Two links of a cabinet hinge turn on pins fixed in a sheet-steel arm. Both pins are alike, which makes 4,000,000 a year.

The arm is 15.4 mm wide outside and 13.0 mm inside, with 4.1 mm holes in line. Links, spring and spacers are already in place between its sides when the pin goes in from one side, and the machine can reach both ends. The pin must then stay for good and hold the sides together.

When the door shuts, the arm's end folds into a pocket 23 mm wide, so keep whatever stands outside the arm well within that. Worst load: 570 N across the pin, from a link 6 mm wide in the middle. The ends can be seen when the door is open, in a steamy kitchen.

Access from one side for the pin, and from both for the tool, suits a headed rivet whose tail is spun over. It is cold-headed from C10C, soft enough to spin without cracking, and nickel-plated for looks and against rust.

The shank is 4 mm, which slips easily through the 4.1 mm holes. The middle load bends it by 285 N × 5 mm, which over a section modulus of 6.3 mm³ is about 230 MPa.

Once set, both ends are 4.8 mm across and 0.9 mm high with rounded rims. That overlaps the hole by 0.35 mm all round and makes 17.2 mm over the heads, so 2.9 mm is left on each side in the pocket.

CAD program (FreeCAD, mm):

```python
"""Rivet."""

import FreeCAD as App
import Part
from FreeCAD import Vector

RIVET_D = 4
ARM_W = 15.4
HEAD_D, HEAD_H, HEAD_R = 4.8, 0.9, 0.3

rivet = Part.makeCylinder(RIVET_D / 2, ARM_W, Vector(0, 0, -ARM_W / 2))
top_head = Part.makeCylinder(HEAD_D / 2, HEAD_H, Vector(0, 0, ARM_W / 2))
bottom_head = Part.makeCylinder(HEAD_D / 2, HEAD_H, Vector(0, 0, -ARM_W / 2 - HEAD_H))
rivet = rivet.multiFuse([top_head, bottom_head]).removeSplitter()

end_z = ARM_W / 2 + HEAD_H
rims = [e for e in rivet.Edges if abs(abs(e.CenterOfMass.z) - end_z) < 1e-4]
rivet = rivet.makeFillet(HEAD_R, rims)

result = rivet
Part.show(result)
```
